At each rear corner of a lifting robot a swivel caster hangs in a well of the cast chassis, and an electronics tray lies above it. This part bridges the well. About the swivel axis, the chassis offers four round bosses with M8 threads on a 116 mm square. The caster's top is 90 mm square and 8 mm thick, with 9 mm holes on a 70 mm square, screwed from below. Through the tray come four M3 standoffs, 70 mm apart across and 110 mm along, and a cover post with an M8 stud, 50 mm toward the robot's outer side. The caster carries up to 2.3 kN, touching the floor 22 mm off axis. One part must fit left and right; 3,000 a year.

Four bosses around a well ask for a flat bridge, so this is a 140 mm square of S355, laser-cut and then drilled and tapped in a jig.

It is 9.53 mm thick. Taking 2.3 kN in the middle of the 116 mm span, with the 22 mm offset added, the middle section sees about 92 N m. Less its two 8 mm holes that gives about 50 MPa. The same thickness offers M8 screws 16 mm long a full 8 mm of thread, and their tips stay below the tray.

The plate itself holds the threads for caster, standoffs and cover post, so none of them needs a nut in a place that no spanner reaches. The post's thread is repeated on the inner side. That makes the plate symmetrical, and one part serves both corners.

The part in CadQuery (millimetres):

```python
"""Rear caster plate."""

import cadquery as cq

SIDES = (1, -1)


def grid(dx, dy):
    return [(i * dx / 2, j * dy / 2) for i in SIDES for j in SIDES]


def both(points):
    """The points, then their twins with x reversed."""
    return [(s * x, y) for s in SIDES for x, y in points]


POST_X = 283.5
T10 = 9.53
CLEAR = {3: 3.4, 4: 4.5, 5: 5.5, 6: 6.6, 8: 9, 10: 11}
ROCKER_MID = 233.5
CASTER_BOLTS = grid(70, 70)
REAR_PLATE_BOLTS = grid(116, 116)
BOARD_BOLTS = grid(70, 110)

TRAY_POSTS = both([(POST_X - ROCKER_MID, 0)])

plate = (
    cq.Workplane("XY")
    .box(140, 140, T10, centered=(True, True, False))
    .edges("|Z")
    .fillet(12)
    .faces(">Z")
    .workplane()
    .pushPoints(REAR_PLATE_BOLTS)
    .hole(CLEAR[8])
    .pushPoints(CASTER_BOLTS + TRAY_POSTS)
    .hole(8)
    .pushPoints(BOARD_BOLTS)
    .hole(3)
)

result = plate
```
